Please design the grip of a boat's carrying handle. Two upright posts, 10 mm in diameter and 192 apart, end 26 above the boat's roof. An M5 bolt comes up through each and stands 5.3 proud of the post's top. The grip rests on the posts and takes those bolts.

Loaded, the boat weighs 7.75 kg, so one hand pulls 76 N, usually near the middle but sometimes at either end. Hands are wet and cold, and the grip must not roll on its posts. Nothing limits its length beyond the posts within 40 mm. It stays outdoors. One per boat, 120 boats a year.

With the pull midway between the posts, bending is 76 x 192/4 = 3,650 N mm. A 12 mm round bar has a section modulus of 170 mm³, so it sees 22 MPa, far below the yield of 6061-T6. The diameter is therefore chosen for the hand and for thread depth.

The bar is bright stock faced to 240, which leaves 24 beyond each bolt's axis. The ends have 0.8 chamfers.

A round bar on a flat post would rock, so two flats are milled, 1 deep and 10.5 long. A flat only 10 long would leave a 10 mm post no play between its shoulders, and one slightly over size or out of place would hold the bar off its seat. The extra 0.5 gives each post 0.25 at either end. From each flat an M5 thread runs 6.6 deep in a hole drilled to 8. The bolt's 5.3 therefore never bottoms, and the drill stops about 2 short of the top, so the gripping side stays unbroken.

The part in OpenSCAD (millimetres):

```openscad
// Handle bar. Along z about its middle; the flats face +x.

$fn = 96;
eps = 0.01;

SIDES = [1, -1];  // toward either end of the bar
BAR_D = 12;
BAR_L = 240;
BAR_CHAMFER = 0.8;
BAR_FLAT = 1;
BAR_FLAT_W = 10.5;  // leaves a 10 mm post 0.25 at each end
BAR_THREAD = 6.6;
BAR_THREAD_R = 2.5;
BAR_HOLE = 8;
BAR_HOLE_R = 2.1;
POST_PITCH = 192;

module rod() {
    hull() {
        cylinder(d = BAR_D, h = BAR_L - 2 * BAR_CHAMFER, center = true);
        cylinder(d = BAR_D - 2 * BAR_CHAMFER, h = BAR_L, center = true);
    }
}

// Threaded hole with a drill point, down from z = 0
module post_hole() {
    rotate_extrude()
        polygon([
            [0, -BAR_HOLE - BAR_HOLE_R / tan(70)],
            [BAR_HOLE_R, -BAR_HOLE],
            [BAR_HOLE_R, -BAR_THREAD],
            [BAR_THREAD_R, -BAR_THREAD],
            [BAR_THREAD_R, eps],
            [0, eps]
        ]);
}

module post_seat() {
    translate([-BAR_FLAT_W / 2, -BAR_D / 2, 0])
        cube([BAR_FLAT_W, BAR_D, 2]);
    post_hole();
}

difference() {
    rod();
    for (side = SIDES)
        translate([BAR_D / 2 - BAR_FLAT, 0, side * POST_PITCH / 2])
            rotate([0, 90, 0])
                post_seat();
}
```
